Seal the joint between a motor's terminal box and the flat top of its housing, to IP65. Positions are from the middle of the box's foot, x along the motor.

The foot is 56 x 43 mm with R2 corners. Its rim is 2.5 mm wide, with 7 mm bosses round four M3 screws at x = -22 and 10, y = ±16. In the housing, a wire opening 28 x 24 mm is centred at x = 6.5. An earth terminal with an 8 mm washer sits bare on the housing at x = -11.5, y = 13.5; its lug runs to the opening, and nothing may lie under it.

The housing comes near 100 °C at full load. Both faces are painted, not ground. The box is opened rarely. 5,000 a year.

Painted, unground faces need something soft between them. I use a flat NBR gasket 1 mm thick, which the four screws squeeze to 0.8. It is cut from sheet on a steel-rule die, so one cheap tool makes outline, window and holes together. NBR is near its limit at 100 °C, so a new gasket goes in whenever the box is opened.

The outline is the foot's own, 56 x 43. The window leaves a 3.5 mm band at the ends, 1 mm wider than the rim above it. In the middle it widens to 36 mm, which clears the earth washer; it does so on both sides, so the gasket can't be laid in the wrong way over.

Elsewhere the window is 22 mm wide, so at least 3 mm of rubber surrounds each 3.4 mm screw hole. Beside the front screws this lets the edge overhang the wire opening by 1 mm, which does no harm.

The part in build123d (millimetres):

```python
"""Box gasket."""

from build123d import *

CLEAR = {3: 3.4, 4: 4.5, 5: 5.5, 6: 6.6, 8: 9}
GASKET_T = 1
BOX_L = 56
BOX_W = 43
BOX_R = 2
BOX_SCREW_PITCH = 32
BOX_SCREW_X = -6


def corners_of(x, y):
    return [(x, y), (-x, y), (-x, -y), (x, -y)]


def outline(points, plane=Plane.XY):
    """A face from corners (u, v) or (u, v, radius)."""
    with BuildSketch() as sketch:
        Polygon(*[p[:2] for p in points], align=None)
        for radius in {p[2] for p in points if len(p) > 2}:
            round_ones = [Vector(p[:2]) for p in points if p[2:] == (radius,)]
            fillet([v for v in sketch.vertices() if any((Vector(v) - p).length < 1e-6 for p in round_ones)], radius)
    face = sketch.face()
    return plane * (face if face.normal_at().Z > 0 else -face)


BOX_SCREWS = [(BOX_SCREW_X + x, y) for x, y in corners_of(BOX_SCREW_PITCH / 2, BOX_SCREW_PITCH / 2)]
BOX_WINDOW_CORNERS = [(BOX_L / 2 - 3.5, 11, 2), (BOX_SCREW_X + 10, 11, 2), (BOX_SCREW_X + 10, BOX_W / 2 - 3.5, 2),
                      (BOX_SCREW_X - 10, BOX_W / 2 - 3.5, 2), (BOX_SCREW_X - 10, 11, 2), (3.5 - BOX_L / 2, 11, 2)]
BOX_WINDOW = BOX_WINDOW_CORNERS + [(x, -y, r) for x, y, r in reversed(BOX_WINDOW_CORNERS)]
BOX_FOOT = [(x, y, BOX_R) for x, y in corners_of(BOX_L / 2, BOX_W / 2)]

with BuildPart() as part:
    extrude(outline(BOX_FOOT), GASKET_T)
    extrude(outline(BOX_WINDOW), GASKET_T, mode=Mode.SUBTRACT)
    with Locations(*BOX_SCREWS):
        Hole(CLEAR[3] / 2)

result = part.part
```
